The iron core of a drone motor is a pack of these, 9.1 high in all. The rotor turns outside it: 28 magnets whose inner faces stand on a 60.7 circle, at up to 4,600 rpm, so the field in the iron changes at about 1,070 Hz. Torque peaks at 1.63 N m.

The core slides on an aluminium seat of 40.96 diameter, which has a keyway 4.2 wide and open right through its 1.5 wall. It carries 24 coils, one to a tooth, each of eight turns of four 0.45 wires in parallel, wound in through the slots' mouths. A 0.15 coat of epoxy will line the slots. The motor is open to damp air.

Twenty-six go into each motor, 104,000 a year, and the motor has a tight cost target.

At 1,070 Hz solid iron would overheat, so the core is stamped from thin electrical steel, M270-35A. Twenty-six pieces in 9.1 mm make each 0.35 thick; 0.2 sheet would lose less, but 46 pieces would work against the cost target. At 104,000 a year a stamping die is the obvious tool.

The outside is 60, which leaves about 0.37 to the magnets. Teeth are 2.8 wide and the yoke behind them 2.0; the yoke carries only half of a tooth's flux.

Two coil sides hold 10.2 mm² of copper, about 40 % of a slot. The mouth is 1.8, or 1.5 once coated, and passes the four wires laid two by two. The four corners inside each slot are rounded, which suits both the die and the coat. The two where the mouth opens into the slot have a radius of 0.2: on sharp ones the epoxy would thin, and the wires would scrape over them as they are wound in.

A tab 4 wide and 1.2 deep enters the keyway and lines up the pack.

The epoxy in the slots leaves the teeth's outer faces bare, and cut steel rusts in damp air. So the wound core is varnished on these faces too, at most 0.05 thick, which leaves 0.32 to the magnets. The model below is the bare sheet.

The part in FreeCAD (millimetres):

```python
"""Lamination, without the varnish that the wound core gets."""

import math
import FreeCAD as App
import Part
from FreeCAD import Vector

STATOR_D, STATOR_BORE, YOKE_D, SLOTS = 60, 41, 45, 24
SHEET_T = 0.35
TOOTH_W, SHOE_T, SLOT_MOUTH, KEY_W, KEY_H = 2.8, 0.9, 1.8, 4, 1.2
Z = Vector(0, 0, 1)


def tan(degrees):
    return math.tan(math.radians(degrees))


def slot_outline():
    """A winding slot about the x axis, as (x, y, corner radius); it runs out past the sheet's rim."""
    half = 180 / SLOTS
    flank = lambda x: round(x * tan(half) - TOOTH_W / 2 / math.cos(math.radians(half)), 3)
    shoe = STATOR_D / 2 - SHOE_T
    side = [(YOKE_D / 2, flank(YOKE_D / 2), 0.5), (shoe - 0.5, flank(shoe - 0.5), 0.3), (shoe, SLOT_MOUTH / 2, 0.2), (STATOR_D / 2 + 0.6, SLOT_MOUTH / 2, 0.2)]
    return [*[(x, -y, r) for x, y, r in side], *reversed(side)]


def winding_slots():
    # the cutters stand 1 mm proud of both sides of the sheet
    points = [Vector(x, y, -1) for x, y, r in slot_outline()]
    slot = Part.Face(Part.makePolygon(points + points[:1])).extrude(Z * (SHEET_T + 2))
    for x, y, r in slot_outline():
        middle = Vector(x, y, SHEET_T / 2)
        slot = slot.makeFillet(r, [e for e in slot.Edges if e.CenterOfMass.distanceToPoint(middle) < 1e-3])
    return [slot.rotated(Vector(), Z, (i + 0.5) * 360 / SLOTS) for i in range(SLOTS)]


def lamination():
    # turned half a slot pitch, so that the rim's seam falls in a slot
    disc = Part.makeCylinder(STATOR_D / 2, SHEET_T).rotated(Vector(), Z, 180 / SLOTS)
    bore = Part.makeCylinder(STATOR_BORE / 2, SHEET_T + 2, Vector(0, 0, -1))
    key = Part.makeBox(2 * KEY_H, KEY_W, SHEET_T, Vector(STATOR_BORE / 2 - KEY_H, -KEY_W / 2, 0))
    sheet = disc.cut(bore).fuse(key).removeSplitter()
    return sheet.cut(winding_slots()).removeSplitter()


result = lamination()
Part.show(result)
```
